The rear half of a small box, worn as a toy robot's head, holds the main switch and lets its lead plug in from behind; the front half is 30 x 18 mm at the seam and takes two 1.7 x 7 mm tapping screws with 3.2 mm heads. From the seam's centre the screws are 6 mm to either side and 5.3 mm down, and a board, 15.6 mm wide and 11.4 mm high with its middle 1.1 mm up, its lower corners cut away to a radius of 3.1 mm round the screws and its rear face 0.9 mm behind the seam, carries a slide switch 3 mm up (body 8.6 x 3.6 x 3.6 mm, knob 1.8 mm square, 2 mm travel) and a socket 2.05 mm down (4.25 x 3.2 mm, 4.2 mm tall). Beams are pinned on behind, 12 mm to either side at 0 and 6 mm down, with split pins that need 6 mm of depth; 30,000 a year.

The pins set the depth at 6 mm. The middle is hollowed to 16.4 x 15 mm for the board, and both sides stay solid for the pin holes, three a side in the set's 6 mm pitch.

The rear wall is 1.5 mm thick, so its inside lies 4.5 mm from the seam, exactly where the switch's face ends. A raised frame with 0.1 mm of play holds the switch's body, so the child's push goes into the box and not into the solder. The knob's window is 4.4 x 2.4 mm.

The socket reaches 5.1 mm, into the wall, so it gets an opening of 4.85 x 3.8 mm right through. The screws pass through two posts, with their heads sunk 3 mm deep; that leaves 4 mm of thread for the front half.

The shell is injection moulded in ABS, with its sides drafted by 0.6°.

The model, in build123d:

```python
"""Switch box back."""

import math
from functools import cache
from build123d import *

GRID = 6
DRAFT = 0.6
SLOPE = math.tan(math.radians(DRAFT))
HOLE_D, STEP_D, STEP_H = 4, 5, 0.8
SKIN = 1.5  # rear wall
CASE_SCREW_HOLE = 2
CASE_SCREW_HEAD = 3.5
CASE_BOSS_D = 5.4
FACE_W, FACE_H, FACE_ROOM, FACE_HOLE_X = 30, 18, (16.4, 15), 12
FACE_SCREWS, FACE_SCREW_SEAT = [(-6, -5.3), (6, -5.3)], 3
SWITCH = (8.6, 3.6, 3.6)
SWITCH_Y = 3
SWITCH_KNOB = 1.8
SWITCH_THROW = 2
FACE_SOCKET = (4.25, 3.2, 4.2)
FACE_SOCKET_Y = -2.05
X = Vector(1, 0, 0)
Z = Vector(0, 0, 1)
LOW = (Align.CENTER, Align.CENTER, Align.MIN)
HIGH = (Align.CENTER, Align.CENTER, Align.MAX)
CUT = Mode.SUBTRACT


def frame(origin, x, z):
    return Plane(origin, x_dir=x, z_dir=z).location


@cache
def pin_hole(length=GRID):
    """A stepped pin hole from z = 0 down."""
    with BuildPart() as hole:
        Cylinder(HOLE_D / 2, length, align=HIGH)
        with Locations((0, 0, 0), (0, 0, -length)):
            Cylinder(STEP_D / 2, 2 * STEP_H)
    return hole.part


@cache
def post(d, height):
    """A drafted round boss, d across at its root on z = 0."""
    with BuildPart() as boss:
        Cone(d / 2, d / 2 - height * SLOPE, height, align=LOW)
    return boss.part


@cache
def pad(length, width, height):
    """A drafted rib or pocket, of that size at its root on z = 0."""
    with BuildPart() as rib:
        with BuildSketch():
            Rectangle(length, width)
        extrude(amount=height, taper=DRAFT)
    return rib.part


def switch_shell():
    """Either half of the switch box: the seam is z = 0, the outside z = GRID."""
    with BuildPart() as shell:
        with BuildSketch():
            RectangleRounded(FACE_W, FACE_H, 2.5)
        extrude(amount=GRID, taper=DRAFT)
        add(pad(*FACE_ROOM, GRID - SKIN), mode=CUT)
        with Locations(*[frame((x, y, GRID - SKIN), X, -Z) for x, y in FACE_SCREWS]):
            add(post(CASE_BOSS_D + 0.3, GRID - SKIN))
        with Locations((0, 0, GRID)):
            with GridLocations(2 * FACE_HOLE_X, GRID, 2, 3):
                add(pin_hole(), mode=CUT)
    return shell.part


with BuildPart() as shell:
    add(switch_shell())
    with Locations((0, SWITCH_Y, GRID - SKIN)):
        Box(SWITCH[0] + 2.7, SWITCH[1] + 2.7, 2, align=HIGH)
        Box(SWITCH[0] + 0.1, SWITCH[1] + 0.1, 2, align=HIGH, mode=CUT)
        Box(SWITCH_KNOB + SWITCH_THROW + 0.6, SWITCH_KNOB + 0.6, GRID, mode=CUT)
    with Locations(*[(x, y, GRID) for x, y in FACE_SCREWS]):
        CounterBoreHole(CASE_SCREW_HOLE / 2, CASE_SCREW_HEAD / 2, GRID - FACE_SCREW_SEAT)
    with Locations((0, FACE_SOCKET_Y, GRID)):
        Box(FACE_SOCKET[0] + 0.6, FACE_SOCKET[1] + 0.6, 2 * SKIN, mode=CUT)

result = shell.part
```
